A vertical slide is driven by a ball screw. This piece joins the nut to the slide, and also marks and stops the travel.

Datum: the screw's axis, z = 0 under the nut's flange, in mm.
- Nut: barrel 28 diameter, 40 long, pointing down; flange 48, trimmed to 39 front to back; four M5 screws on a 38 circle.
- Slide: flat face 22.5 ahead, screws M5 at x = ±20, z = -22 and -38.
- Behind: a wall at 22.5. Switch tips at 20.5, x = -18, see metal within 2.
- Guide blocks begin at x = ±42.
- At the bottom of the travel the piece lands on two 20 mm buffers at x = ±24.
- Force: 1.4 kN up or down in work, 4.2 kN if driven into a stop. The upper stop acts on the slide.
- It must let the nut find its own line at assembly. 60 a year.

I make this a plain block of 6061-T6, 64 x 41.5 x 44 mm, milled in two set-ups. Each face has a job.

The front is the slide's seat. The back stands 19.5 mm behind the axis, level with the trimmed flange. That leaves 3 mm to the wall and 1 mm to the switches, inside their range. The 64 mm width covers nearly all of both buffers and stays 10 mm clear of each guide block. At 44 mm high the block is longer than the barrel, so the buffers meet the housing and never the nut.

The nut sits in a 28 mm bore, with M5 threads 14 mm deep for its flange. Four more such threads take the slide's screws. These are tightened last, with the nut run down to the screw's lower bearing, so that it lines itself up sideways. If the slide is driven into its upper stop they share 4.2 kN: about 74 MPa in shear, plus under 1 kN of pull on each from tipping.

Front to back, the nut finds its line through shims. The slide's 5.5 mm holes give the screws 0.25 mm each way sideways, but if the front seated hard, any error in the 22.5 mm would bend the ball screw and load the nut from the side. So the front stands 22 mm ahead of the axis, 0.5 mm short of the slide. At assembly, before the slide goes on, run the nut down, lay a straightedge across the slide's seats on either side, turn the block parallel to it, measure the gap down to the block and fill it with shims. They cover the whole front, with holes for the four screws, so that the block still bears on its top edge when it tips.

The model, in CadQuery:

```python
"""Nut housing. Its screws are tightened last, with the nut run down to the screw's lower bearing, so that it lines itself up sideways; shims take up the rest, front to back."""

import cadquery as cq

BLOCK_H = 30
RISER_T = 15
SCREW_OFF = (BLOCK_H + RISER_T) / 2
SHIM_T = 0.5  # nominal gap between the front and the slide, filled at assembly
NUT_BOX = (64, 41.5, 44)
NUT_FRONT = SHIM_T - SCREW_OFF
NUT_D = 28
NUT_PCD = 38
NUT_HOLE = (20, 8)

result = (
    cq.Workplane("XY", origin=(0, NUT_FRONT, -NUT_BOX[2]))
    .box(*NUT_BOX, centered=(True, False, False))
    .faces(">Z")
    .workplane(origin=(0, 0, 0))
    .hole(NUT_D)
    .faces(">Z")
    .edges("%CIRCLE")
    .chamfer(0.5)
    .faces(">Z")
    .workplane(origin=(0, 0, 0))
    .polarArray(NUT_PCD / 2, 45, 360, 4)
    .hole(5, 14)
    .faces("<Y")
    .workplane(origin=(0, NUT_FRONT, -NUT_BOX[2] + 14))
    .rarray(2 * NUT_HOLE[0], 2 * NUT_HOLE[1], 2, 2)
    .hole(5, 14)
)
```
